An upright infrared transmitter stands on a brick-built robot and faces its drive unit. This is the half of its case that faces the drive unit. The datum is the middle of the joint between the halves, at the sole; x is negative toward the drive unit.

- The rear half meets it at x = 0, 58 mm wide and 96 mm high. Its inner side walls are at y = -27.2 and 27.2 mm.
- The circuit board's front face is at x = 3.4 mm, with holes at y = ±16, z = 12 and 82 mm. Tapping screws of 2.2 mm come from behind and end at x = -2.5 mm.
- The drive unit's window is at x = -33 mm, 42 mm wide, from z = 38 to 48 mm.
- A tinted pane, 1.2 mm thick and 48 mm wide, covers the face from z = 30 mm up.
- The sole rests on 4.8 mm studs, 1.7 mm tall. Gaps between four studs lie at x = -9, y = ±24 mm.
- Nothing may rise above z = 100 mm.
- Three are needed a year.

The pane has to lie flush and still let the light through. The face is about 2.4 mm thick, so a 1.2 mm recess for the pane leaves 1.2 mm behind it. An opening 40 mm wide, from z = 36 to 70 mm, faces the drive unit's window and reaches past it above and below. It leaves a 4 mm ledge on each side for cement.

Four bosses reach past the joint to x = 3.4 mm and carry the board. The screws bite 5.9 mm into their 1.75 mm pilot holes.

Side tongues reach 1.6 mm into the rear half with 0.2 mm of play. Two half-round tabs at the crown locate the halves there. Two tubes of 6.5 mm reach down between the studs and grip them, so the tower lifts off by hand.

Sides and roof are 1.8 mm thick, the sole 1.3 mm. At three a year it is printed in PA12, lying on its face with the bosses upright.

The part in build123d (millimetres):

```python
"""Tower front."""

import math
from functools import cache
from build123d import *

PITCH = 8
GAP = 0.1  # each side of a brick stands back from the grid
STUD_D = 4.8
STUD_H = 1.7
SQUEEZE = 0.03  # grip of studs and cross axles
PLAY = 0.2  # where a piece only locates another
LEAD_IN = 0.3
DRAFT = 0.6
WALL = 1.2  # of all small cases
SCREW_PILOT = 1.75
TOWER_X = 81
TOWER_H = 96
TOWER_Y = 29
TOWER_WALL = 1.8
TOWER_FACE = [(-16, 0), (-16.5, 20), (-16, 38), (-12.6, 68), (-6, TOWER_H)]
TOWER_HIP = [(21, 0), (22.5, 26), (21.5, 52)]
TOWER_BACK = [(17.5, 52.5), (13, 76), (7.5, TOWER_H)]
CROWN_TABS, CROWN_TAB_D = [(0, -24), (0, 24)], 4.4  # half-round tabs of the front, which lie in notches of the back
TOWER_HUMP, TOWER_HUMP_Y = [(20.2, 50), (18.8, 62), (16.2, 75)], 19
PANE_Y, PANE_Z, PANE_OPENING = 24, 30, (20, 36, 70)  # half width, bottom, top
TOWER_BOARD_X = 3.4
TOWER_SCREWS = [(y, z) for z in (12, 82) for y in (-16, 16)]
TOWER_TUBES_X = (9 * PITCH - TOWER_X, 12 * PITCH - TOWER_X)
TOWER_TUBES_Y = 3 * PITCH
CUT, KEEP = Mode.SUBTRACT, Mode.INTERSECT
SIDE = Plane.XZ  # sketch x, z; its offsets run along -y
END = Plane.YZ  # sketch y, z; its offsets run along +x


def pad(sketch, start, end, draft=0, on=Plane.XY, mode=Mode.ADD):
    """Extrudes a sketch from start to end along the plane's normal. It narrows on the way by the draft."""
    way = on.z_dir * math.copysign(1, end - start)
    for face in (on.offset(start) * sketch).faces():
        face = face if face.normal_at().dot(way) > 0 else -face
        extrude(face, abs(end - start), dir=way, taper=draft, mode=mode)


def rectangle(x0, x1, y0, y1, radius=0):
    with BuildSketch() as sketch:
        with Locations(((x0 + x1) / 2, (y0 + y1) / 2)):
            RectangleRounded(abs(x1 - x0), abs(y1 - y0), radius) if radius else Rectangle(abs(x1 - x0), abs(y1 - y0))
    return sketch.sketch


def outline(points, radius=0):
    with BuildSketch() as sketch:
        with BuildLine():
            Polyline(*points, close=True)
        make_face()
        if radius:
            fillet(sketch.vertices(), radius)
    return sketch.sketch


def block(x0, x1, y0, y1, start, end, draft=0, radius=0, on=Plane.XY, mode=Mode.ADD):
    pad(rectangle(x0, x1, y0, y1, radius), start, end, draft, on, mode)


def turned(profile, points=((0, 0),), on=Plane.XY, mode=Mode.ADD):
    """Revolves a profile of (radius, height) about the plane's normal, once at each point."""
    with BuildPart() as round_piece:
        revolve(Plane.XZ * outline(profile), Axis.Z)
    with Locations(*[on.location * Pos(*point) for point in points]):
        add(round_piece.part, mode=mode)


def pegs(points, d, start, end, draft=0, tip=0, on=Plane.XY, mode=Mode.ADD):
    """Round pegs or holes from start to end, with a draft and a chamfer at the tip."""
    r, back = d / 2 - abs(end - start) * math.tan(math.radians(draft)), math.copysign(tip, end - start)
    turned([(0, start), (d / 2, start), *([(r, end - back), (r - tip, end)] if tip else [(r, end)]), (0, end)], points, on, mode)


def seats(points, d, start, end, lead=LEAD_IN, draft=0, on=Plane.XY):
    """Holes with a lead-in chamfer at their mouth."""
    r, deep = d / 2 - abs(end - start) * math.tan(math.radians(draft)), math.copysign(lead, end - start)
    turned([(0, start), (d / 2 + lead, start), (d / 2, start + deep), (r, end), (0, end)], points, on, CUT)


def side_view(*runs):
    """A closed profile through runs of points: a run of three or more is a smooth curve."""
    with BuildSketch() as sketch:
        with BuildLine():
            for run, following in zip(runs, runs[1:] + runs[:1]):
                if len(run) > 1:
                    Spline(*run) if len(run) > 2 else Line(*run)
                Line(run[-1], following[0])
        make_face()
    return sketch.sketch


def shifted(run, dx, dz=0):
    return [(x + dx, z + dz) for x, z in run]


def tower_hull(way, less=0):
    """The front (-1) or back (1) half from outside, or with `less` its hollow. The sole is flat."""
    with BuildPart() as hull:
        block(less - TOWER_Y, TOWER_Y - less, less - 0.5, TOWER_H - less, 0, way * 25, 1, radius=0.4 if less else 1.2, on=END)
        if not less:
            block(-TOWER_Y, TOWER_Y, -5, 0, -30, 30, on=END, mode=CUT)
        if way < 0:
            pad(side_view(shifted(TOWER_FACE, 1.35 * less), [(1, TOWER_H), (1, -1)], [(TOWER_FACE[0][0] + 1.35 * less, -1)]), -TOWER_Y, TOWER_Y, on=SIDE, mode=KEEP)
        else:
            with BuildPart(mode=KEEP):
                pad(side_view(shifted(TOWER_HIP, -less, -less), shifted(TOWER_BACK, -less, -less), [(-1, TOWER_H), (-1, -less)]), -TOWER_Y, TOWER_Y, on=SIDE)
                with BuildPart():
                    block(less - TOWER_HUMP_Y, TOWER_HUMP_Y - less, TOWER_HUMP[0][1] - 4, TOWER_HUMP[-1][1] - less, 8, 24, 2, on=END)
                    pad(side_view(shifted(TOWER_HUMP, -less), [(8, TOWER_HUMP[-1][1]), (8, TOWER_HUMP[0][1] - 4)], [(TOWER_HUMP[0][0] - less, TOWER_HUMP[0][1] - 4)]), -TOWER_Y, TOWER_Y, on=SIDE, mode=KEEP)
    return hull.part


def pane(more=0):
    """The window's dark skin over the face, and with `more` the recess that takes it."""
    with BuildPart() as skin:
        pad(side_view(shifted(TOWER_FACE, -more), shifted(TOWER_FACE, WALL)[::-1]), -TOWER_Y, TOWER_Y, on=SIDE)
        block(-PANE_Y - more, PANE_Y + more, PANE_Z - more, TOWER_H - 0.2 + 10 * more, -20, 0, on=END, mode=KEEP)
    return skin.part


def tower_tubes(x):
    """Two tubes that reach down between the shelf's studs."""
    tubes = [(x, -TOWER_TUBES_Y), (x, TOWER_TUBES_Y)]
    pegs(tubes, PITCH * math.sqrt(2) - STUD_D + SQUEEZE, 0, -STUD_H, tip=LEAD_IN / 2)
    pegs(tubes, STUD_D - 0.4, -STUD_H, 0, mode=CUT)


@cache
def make_tower_front():
    with BuildPart() as room:
        add(tower_hull(-1, TOWER_WALL))
        pegs(TOWER_SCREWS, 5.2, -20, 0, DRAFT, on=END, mode=CUT)
    with BuildPart() as front:
        add(tower_hull(-1))
        add(room.part, mode=CUT)
        pegs(TOWER_SCREWS, 5.2 - 40 * math.tan(math.radians(DRAFT)), 0, TOWER_BOARD_X, DRAFT, on=END)
        for y, z in TOWER_SCREWS:
            seats([(y, z)], SCREW_PILOT, TOWER_BOARD_X, -6.5 if z > PANE_Z else -12.5, draft=DRAFT, on=END)
        for way in (-1, 1):  # tongues that locate the back
            block(way * (TOWER_Y - TOWER_WALL - 1.2), way * (TOWER_Y - TOWER_WALL - PLAY), 20, 76, 0, 1.6, on=END)
            with BuildPart():
                block(way * (TOWER_Y - TOWER_WALL - 1.4), way * (TOWER_Y - 0.6), 19.8, 76.2, -20, 0, DRAFT, on=END)
                add(tower_hull(-1, 0.8), mode=KEEP)
        pegs(CROWN_TABS, CROWN_TAB_D, TOWER_H - TOWER_WALL, TOWER_H - GAP)
        add(pane(0.1), mode=CUT)
        block(-PANE_OPENING[0], PANE_OPENING[0], *PANE_OPENING[1:], -20, -8, on=END, mode=CUT)
        tower_tubes(TOWER_TUBES_X[0])
    return front.part


result = make_tower_front()
```
